The sample room at 4 °C needs insulation on its two side walls, which stand at room temperature, 25 °C. One machine takes two, so 500 a year.

Measure y from the rear of the case and z from the bench.
- The wall is flat steel with large openings. Its rear flange ends at y 8.3, with screws up to y 11.5.
- Below: the wall's foot flange, with screws up to z 17, and beside it floor insulation, top at z 19.5. Front: insulation from y 495.3.
- Above, from the rear: roof insulation at z 208, as far as a bulkhead whose rear face is at y 230.5; a roof plate at z 122; a rail, y 319 to 483, underside z 106; then a sill at z 102.6.
- Two cross bars, 19.05 wide and 25.4 high, run into the wall at y 170.5 and 474.1, with their middles at z 46.7.
- A drip tray's rim passes 16.3 from the wall.

It bears no load. The other insulation is cut to meet its inner face.

The pad has to cover the wall's openings as well as its steel, so I make it one sheet with no joints. Its upper edge steps down from z 208 to 122, 106 and 102 and follows the roof, rail and sill.

Closed-cell foam 10 thick leaves 6.3 to the drip tray's rim. Thicker foam would insulate better but soon take the room that the tray needs when it is put in.

The two windows for the cross bars are 0.3 larger than the bars on each side: the wall goes on over the bars' ends with the pad already bonded to it, and a wide gap there would let warm air in.

All cuts go straight through, so a steel-rule die makes the part in one stroke. A flat sheet with no front or back also serves both walls, with one die for all 500.

The model, in CadQuery:

```python
"""Side pad."""

import cadquery as cq

HALF = 150
SEAM = 0.3
T_COVER = 1.21
T_FRAME = 1.52
COVER_Z = 102
SKIRT_FRONT = 508
SIDE_GAP = 5
FOOT_H = 12
FLOOR = FOOT_H + T_FRAME
INSIDE = HALF - T_COVER
WALL_OUT = INSIDE - SIDE_GAP
WALL_IN = WALL_OUT - T_FRAME
SHELF_Z = 218
BULKHEAD_Y = 232
ROOF_Z = 122
PAD, FLOOR_PAD, BASE_FRONT = 10, 6, SKIRT_FRONT - T_COVER
FRONT_PAD_Y = BASE_FRONT - T_FRAME - PAD
PAN_Z = FLOOR + FLOOR_PAD
RAIL_Y = (319, 483)
RAIL_Z = (106, 124)
ROD_L = 2 * WALL_IN
Y_START = 180
BAR_T = 19.05
BAR_H = 25.4
BAR_Z = 34
BAR_Y = (Y_START - BAR_T / 2, Y_START + ROD_L + BAR_T / 2)
BAR_MID = BAR_Z + BAR_H / 2

back, sill, top = BULKHEAD_Y - T_FRAME - 1, RAIL_Y[1], SHELF_Z - PAD
steps = [
    (FRONT_PAD_Y - SEAM, COVER_Z),
    (sill, COVER_Z),
    (sill, RAIL_Z[0]),
    (RAIL_Y[0], RAIL_Z[0]),
    (RAIL_Y[0], ROOF_Z),
    (back, ROOF_Z),
    (back, top),
]

pad = (
    cq.Workplane("YZ")
    .polyline([(12, PAN_Z), (FRONT_PAD_Y - SEAM, PAN_Z), *steps, (12, top)])
    .close()
    .pushPoints([(y, BAR_MID) for y in BAR_Y])
    .rect(BAR_T + 0.6, BAR_H + 0.6)
    .extrude(PAD / 2, both=True)
)

result = pad
```
